The upper arm of a welding robot rolls about a hollow shaft, and this gear turns that shaft. Its seat on the shaft is 86.02 mm across and 18 mm long, from a shoulder at one end to a bearing at the other, with a 6 × 6 × 16 key. A pinion of 43 teeth, module 1.5, runs on an axis 87 mm away, with its teeth 0 to 14 mm from the shoulder. The pinion is split and sprung, so it grips the gear's teeth from both sides and any runout works its springs. The housing round the teeth is bored 116 mm. A cover closes it 16 mm from the shoulder, and holds the bearing in a 100 mm bore. Peak torque is 58 N m at up to 70 rpm, over ±150°, in grease. Make 1,500 a year.

An 87 mm centre distance with 43 teeth on the pinion gives 73 here, 112.5 mm over the tips, so the teeth clear the housing by 1.75 mm. They are 14 mm wide, like the pinion.

A 98 mm hub adds 3 mm behind them. That uses 17 of the 18 mm seat and stops 1 mm short of the bearing. The hub's last 1 mm lies in the cover's 100 mm bore, 1 mm clear all round. The hub lies under the 105.75 mm root, so the hob runs through.

The 86 mm bore is a light press on the shaft, and the key carries 58 N m / 43 mm = 1.35 kN. Its keyway is broached right through, and leaves 7 mm under the roots. The gear is 16MnCr5, case-hardened. Hardening moves the ring, so the bore is ground last, in a chuck that grips the pitch line, which brings it true to the teeth.

CAD program (build123d, mm):

```python
"""R gear. Its axis is X; the shaft's shoulder is at x = -126, and the bearing lies toward +X."""

import math
from typing import NamedTuple
from build123d import *

def point(axis, at, u=0, v=0):
    """The point that lies at a station of an axis, with the other two coordinates in the order x, y, z."""
    return Vector({"X": (at, u, v), "Y": (u, at, v), "Z": (u, v, at)}[axis])


def polar(r, angle, centre=(0, 0)):
    return centre[0] + r * math.cos(math.radians(angle)), centre[1] + r * math.sin(math.radians(angle))


class Round(NamedTuple):
    """An arc of an outline by its centre; a negative radius is hollow."""
    u: float
    v: float
    r: float


def normals(rounds):
    """The outward normal of the tangent from each arc to the next."""
    turns = [math.atan2(b.v - a.v, b.u - a.u) - math.acos((a.r - b.r) / math.dist(a[:2], b[:2])) for a, b in zip(rounds, rounds[1:] + rounds[:1])]
    return [(math.cos(t), math.sin(t)) for t in turns]


def disc(d, centre=(0, 0)):
    return (Round(*centre, d / 2),)


def arcs(rounds):
    """Start, middle, end and radius of each arc of an outline."""
    ways, found = normals(rounds), []
    for k, (u, v, r) in enumerate(rounds):
        t0, t1 = (math.degrees(math.atan2(n[1], n[0])) for n in (ways[k - 1], ways[k]))
        turn = (t1 - t0) % 360 if r > 0 else -((t0 - t1) % 360)
        found.append((*(polar(r, t0 + turn * f, (u, v)) for f in (0, 0.5, 1)), r))
    return found


class Turned(NamedTuple):
    """A round piece. Outside and inside read: station, diameter, station, diameter ... station."""
    axis: str
    outside: tuple
    inside: tuple = ()
    edge: float = 0.5  # lead-in chamfer on every proud corner

    def contour(self, side):
        """(radius, station) along the outside (1) or the inside (-1)."""
        steps = self.outside if side > 0 else self.inside or (self.outside[0], 0, self.outside[-1])
        stations, radii, found = steps[::2], [d / 2 for d in steps[1::2]], []
        for k, r in enumerate(radii):
            drops = [side * (r - radii[j]) if 0 <= j < len(radii) else r for j in (k - 1, k + 1)]
            a, b = (min(self.edge, max(drop, 0) / 2) * (side > 0 or r > 6) for drop in drops)
            found += [(r - side * a, stations[k])] * bool(a) + [(r, stations[k] + a), (r, stations[k + 1] - b)] + [(r - side * b, stations[k + 1])] * bool(b)
        return found


class Teeth(NamedTuple):
    """Involute spur teeth of 20 degrees between two stations."""
    # The flanks stay as hardened, and bores and journals are ground true to them; the backlash is the room for what the quench moves.
    axis: str
    module: float
    count: int
    start: float
    end: float
    thinned: float = 0.02  # of a module: this gear's share of the backlash

    @property
    def tip(self):
        return self.module * (self.count + 2)

    @property
    def backlash(self):
        return self.thinned * self.module


def facing(axis, at, out=1, spot=(0, 0), turn=0):
    """The place of a piece whose z points along an axis."""
    across = {"X": (0, 1, 0), "Y": (1, 0, 0), "Z": (1, 0, 0)}[axis]
    return Plane(point(axis, at, *spot), across, point(axis, out)).location * Rot(0, 0, turn)


KEY_W = 6
KEY_ROOM = 2.8
BARREL_REAR = -110
R_WHEEL = Teeth("X", 1.5, 73, -126, -112, 0.05)
R_GEAR_BORE = 86
R_GEAR = Turned("X", (R_WHEEL.start, R_WHEEL.tip, R_WHEEL.end, 98, BARREL_REAR + 1), (R_WHEEL.start, R_GEAR_BORE, BARREL_REAR + 1))


def profile(axis, at, rounds):
    """The sketch of an outline at a station."""
    if len(rounds) == 1:
        return Face(Wire.make_circle(rounds[0].r, Plane(facing(axis, at, 1, rounds[0][:2], 37))))
    spots = [[point(axis, at, *p) for p in arc[:3]] for arc in arcs(rounds)]
    return Face(Wire([e for a, b in zip(spots, spots[1:] + spots[:1]) for e in (Edge.make_three_point_arc(*a), Edge.make_line(a[2], b[0]))]))


def half_section(piece):
    """The sketch that a turned piece is revolved from."""
    corners = piece.contour(1) + piece.contour(-1)[::-1]
    return Face(Wire.make_polygon([point(piece.axis, at, r) for r, at in corners]))


def half_tooth(module, count, r, backlash):
    """Half the angle that an involute tooth takes up at a radius, in degrees."""
    pitch_r, pressure = module * count / 2, math.radians(20)
    roll = math.acos(min(pitch_r * math.cos(pressure) / r, 1))
    return math.degrees((math.pi * module / 2 - backlash) / (2 * pitch_r) + math.tan(pressure) - pressure - math.tan(roll) + roll)


def cut_teeth(t):
    """Cuts the gaps of a spur gear in the part being built. The first tooth points along the next axis."""
    pitch_r, first = t.module * t.count / 2, 90 * (t.axis == "Y")
    root, top = pitch_r - 1.25 * t.module, pitch_r + 1.1 * t.module
    foot = max(root, pitch_r * math.cos(math.radians(20)))
    edges = []
    for k in range(t.count):
        at = lambda r, side, k=k: point(t.axis, t.start, *polar(r, first + 360 * k / t.count + side * half_tooth(t.module, t.count, r, t.backlash)))
        for side in (-1, 1):
            edges.append(Edge.make_three_point_arc(*(at(r, side) for r in (foot, (foot + top) / 2, top))))
            edges += [Edge.make_line(at(root, side), at(foot, side))] if foot > root else []
        edges += [Edge.make_line(at(top, -1), at(top, 1)), Edge.make_line(at(root, 1), at(root, -1, k + 1))]
    gaps = Face(profile(t.axis, t.start, disc(2 * top + 1)).outer_wire(), [Wire(edges)])
    extrude(gaps, t.end - t.start, point(t.axis, 1), mode=Mode.SUBTRACT)


with BuildPart() as gear:
    revolve(half_section(R_GEAR), Axis.X)
    cut_teeth(R_WHEEL)
    with BuildSketch(Plane.YZ.offset(R_GEAR.inside[0])):
        Rectangle(R_GEAR_BORE / 2 + KEY_ROOM, KEY_W, align=(Align.MIN, Align.CENTER))
    extrude(amount=R_GEAR.inside[-1] - R_GEAR.inside[0], mode=Mode.SUBTRACT)

result = gear.part
```
